This part passes the push of a small screw actuator to the tail of a lever, which lifts a robot's suction bar. The lever's pin is the datum: it swings on a 100 mm radius, from 6.3 mm up to 11.5 mm down. The actuator's pin stands 36 mm above it and moves straight up and down. Both pins are 6 mm thick, and between head and clip each leaves 3.9 mm for this part and its play. The lever's tail and the actuator's tongue both lie on the same side of it, with their middles up to 4.5 mm from its own. The actuator gives 200 N at most. The place is dusty and close to the floor; 800 a year.

Over its stroke the lever's tail moves 0.7 mm sideways, which the straight actuator can't follow. A link with a pin at each end takes that up by tilting about 1°.

Both neighbours lie on the same side, so the push bends the link as well as pressing it: 200 N × 4.5 mm = 0.9 N m. Beside a hole, the 14 × 3 mm strip has 12 mm³ of section modulus, which gives 76 MPa, plus 8 MPa of plain pressure. Stainless 304 yields above 200 MPa. The 3 mm thickness leaves 0.9 mm of play on the pins.

A flat strip with round ends, 50 mm long overall, is laser-cut and needs no bend. The holes are drilled to 6.1 mm afterwards, for a truer bore than the laser leaves.

The model, in FreeCAD:

```python
"""Push link, drawn flat with y pointing up; the lever's pin lies at x = -235, y = 60, not at the origin."""

import FreeCAD as App
import Part
from FreeCAD import Vector

THICK = 3
HANGER_PIN_Z = 38
LINK_GAP = 22
LINK_W = 14
PIN_D = 6
TAIL_X = -235
PUSH_L = 36


def drill(shape, spots, d, depth):
    """Holes from the XY plane along its normal, in the given shape."""
    return shape.cut([Part.makeCylinder(d / 2, depth, Vector(x, y, 0)) for x, y in spots])


def bar(points, width):
    """An upright link's outline through its pivots, the lower one first."""
    (x, y0), (_, y1) = points
    r = width / 2
    edges = [
        Part.LineSegment(Vector(x + r, y0, 0), Vector(x + r, y1, 0)).toShape(),
        Part.Arc(Vector(x + r, y1, 0), Vector(x, y1 + r, 0), Vector(x - r, y1, 0)).toShape(),
        Part.LineSegment(Vector(x - r, y1, 0), Vector(x - r, y0, 0)).toShape(),
        Part.Arc(Vector(x - r, y0, 0), Vector(x, y0 - r, 0), Vector(x + r, y0, 0)).toShape(),
    ]
    return Part.Face(Part.Wire(edges))


PUSH_PINS = [(TAIL_X, HANGER_PIN_Z + LINK_GAP + k * PUSH_L) for k in (0, 1)]

link = bar(PUSH_PINS, LINK_W).extrude(Vector(0, 0, THICK))
link = drill(link, PUSH_PINS, PIN_D + 0.1, THICK)

result = link
Part.show(result)
```
